All supplies enter the robot at the rear of its base, through one removable panel. Dimensions are from the window's centre, across first, then up.

- The window is 264 x 76. Six M5 threads surround it, at -141, 0 and 141 across and 46 up and down. A foam gasket lies between, squeezed to 2 mm.
- Power socket: body 52.4, flange 63.5 square, four M4 screws on a 49.2 square, coupling thread 57.2 across.
- Signal socket: body 41.3, flange 50.8 square, four M3 on 39.7, coupling thread 44.5 across.
- Two air unions with M16 threads and nuts 19 across flats.
- Inside, a cable clamp's bracket has M5 threads at (42, 16) and (42, -8).
- The panel needs its own M5 earth stud.

Fitters pull plugs with up to 300 N and wear gloves. 300 a year.

Everything the panel holds is bolted flat, so it is a flat laser-cut blank of S235. I make it 4 thick because the sockets' screws thread straight into it: M4 gets 5.7 turns and M3 eight, with no loose nuts behind. It also has to stand the pull on plugs and cable clamp.

The outline is 300 x 108 with corners of 8, which gives the gasket 18 at the ends and 16 above and below. The power socket sits at -85 and the signal socket at 0, in holes of 53.4 and 42.3. That leaves 34 between their coupling threads. The plugs' nuts go over these and are some 6 larger, so about 28 is left between them, enough for gloved fingers. The air unions go to 70 and 105, in 16.5 holes, so their nuts have room for a spanner.

Plain 5.5 holes take the six fixing screws, the bracket's two, and the earth stud at (-39, 22), between the two sockets.

The part in FreeCAD (millimetres):

```python
"""Connector panel."""

import FreeCAD as App
import Part
from FreeCAD import Vector


def four(u, v, centre=(0, 0)):
    return [(centre[0] + a * u, centre[1] + b * v) for a, b in ((1, 1), (-1, 1), (-1, -1), (1, -1))]


CLEARANCE = {3: 3.4, 4: 4.5, 5: 5.5, 6: 6.6, 8: 9, 10: 11, 12: 13.5, 16: 17.5, 20: 22}
PANEL = (300, 108, 8)
PANEL_HOLES = [(u, v) for u in (-141, 0, 141) for v in (-46, 46)]


def discs(d, points, thick):
    """Cutters for through holes of diameter d."""
    return [Part.makeCylinder(d / 2, thick + 2, Vector(u, v, -1)) for u, v in points]


# boss: what passes the panel; pitch and screw: the four fixing holes
POWER_SOCKET = (52.4, 49.2, 4)
SIGNAL_SOCKET = (41.3, 39.7, 3)
PANEL_SOCKETS = {POWER_SOCKET: (-85, 0), SIGNAL_SOCKET: (0, 0)}
PANEL_AIR, PANEL_THICK, UNION_D = [(70, 0), (105, 0)], 4, 16
EARTH_STUD, PANEL_BRACKET_HOLES = (-39, 22), [(42, 16), (42, -8)]


def socket_holes(pitch, at=(0, 0)):
    return four(pitch / 2, pitch / 2, at)


w, h, r = PANEL
panel = Part.makeBox(w, h, PANEL_THICK, Vector(-w / 2, -h / 2, 0))
corners = [e for e in panel.Edges if e.BoundBox.ZLength > PANEL_THICK / 2]
panel = panel.makeFillet(r, corners)

holes = discs(CLEARANCE[5], [*PANEL_HOLES, EARTH_STUD, *PANEL_BRACKET_HOLES], PANEL_THICK)
holes += discs(UNION_D + 0.5, PANEL_AIR, PANEL_THICK)
for (boss, pitch, screw), p in PANEL_SOCKETS.items():
    holes += discs(boss + 1, [p], PANEL_THICK)
    holes += discs(screw, socket_holes(pitch, p), PANEL_THICK)  # tapped through

result = panel.cut(Part.makeCompound(holes))
Part.show(result)
```
